The top and bottom of a distribution board each need a closure that lets cables in and completes the sealing frame behind the door, to IP42 indoors. Back from the door's outer face, it meets the case's back at 233.5 mm, side walls 577 mm apart inside, and their front flanges at 24 mm, which leave 533 mm between them; its sealing edge must stand at 5.3 mm, 25 mm in from the case's end, to press into the door's foam with a drip gutter outside, and the lower one must stop a lug 2 mm outside that edge when the shut door is lifted. Outside, a removable cable plate sits on a foam frame of 480 x 144 mm, 10 mm wide and centred at 134 mm, with six M6 screws in two rows 160 mm apart at 250 mm pitch, and the foam pushes with about 145 N; 6,000 a year.

This piece closes the box, carries the cable plate and continues the sealing edge, and one folded blank can do all three. I use 1.5 mm DC01, laser-cut, folded, welded in and powder coated; 6,000 a year would not pay for a press tool of this size.

The flat is 576.6 x 207.6 mm, which leaves a 0.2 mm weld gap at the side walls and back. At the front the sheet folds 25 mm inward and then 18.7 mm forward to form the lip, with the gutter outside it. This fold is 532.6 mm wide, so it drops between the side flanges. Reliefs 0.8 mm wide at its ends keep the bend from tearing the flat.

The opening is 460 x 124 mm, so the foam frame has its full 10 mm of seat. Six 9 mm holes take closed rivet nuts. Tapped sheet would give an M6 screw only one and a half threads, and an open nut would let water follow the screw.

The model, in CadQuery:

```python
"""End panel."""

import cadquery as cq

W = 580
D = 235
T, R = 1.5, 1.5  # sheet, inside bend radius
FRONT = 24
GUTTER, LIP_Y = 25, 5.3  # the step round the opening, and the tip of its sealing lip
EDGE_BREAK = 0.3  # the outer sheets' cut edges are brushed off in the flat, before bending
SEAM, RELIEF = 0.2, 0.8  # root gap of the seams and bend relief; the welds fill both
GLAND_Y = 134
GLAND_PITCH = (250, 160)
GLAND_OPENING = (460, 124)

flange = W - 2 * (GUTTER - R + SEAM)

sheet = (
    cq.Workplane("XY", origin=(0, (FRONT + D) / 2, 0))
    .rect(W - 2 * (T + SEAM), D - FRONT - 2 * (T + SEAM))
    .extrude(-T)
    .edges("|Z")
    .fillet(R)
)
notch = (
    cq.Workplane("XY", origin=(0, FRONT, 0))
    .rect(flange + 2 * RELIEF, 2 * (R + T + 1))
    .extrude(-T)
)

# Section of the bent front: down the step, then out along the lip
gutter = (
    cq.Workplane("YZ", origin=(-flange / 2, 0, 0))
    .moveTo(FRONT + 10, 0)
    .lineTo(FRONT + R + T, 0)
    .tangentArcPoint((FRONT, -R - T), relative=False)
    .lineTo(FRONT, -GUTTER + R)
    .tangentArcPoint((FRONT - R, -GUTTER), relative=False)
    .lineTo(LIP_Y, -GUTTER)
    .lineTo(LIP_Y, -GUTTER - T)
    .lineTo(FRONT - R, -GUTTER - T)
    .tangentArcPoint((FRONT + T, -GUTTER + R), relative=False)
    .lineTo(FRONT + T, -R - T)
    .tangentArcPoint((FRONT + T + R, -T), relative=False)
    .lineTo(FRONT + 10, -T)
    .close()
    .extrude(flange)
)

opening = (
    cq.Workplane("XY", origin=(0, GLAND_Y, 0))
    .rect(*GLAND_OPENING)
    .extrude(-T)
    .edges("|Z")
    .fillet(8)
)
holes = (
    cq.Workplane("XY", origin=(0, GLAND_Y, 0))
    .rarray(*GLAND_PITCH, 3, 2)
    .circle(9 / 2)
    .extrude(-T)
)

panel = sheet.cut(notch).union(gutter).cut(opening).cut(holes)


def is_cut_edge(edge, shortest=4):
    """Whether an edge is to be broken: not a bend line, nor a short one that corner welds cover."""
    bend_line = abs(edge.Length() - flange) < 0.01 and edge.Center().y > LIP_Y + 1
    return edge.Length() > shortest and not bend_line


result = panel.edges().filter(is_cut_edge).chamfer(EDGE_BREAK)
```
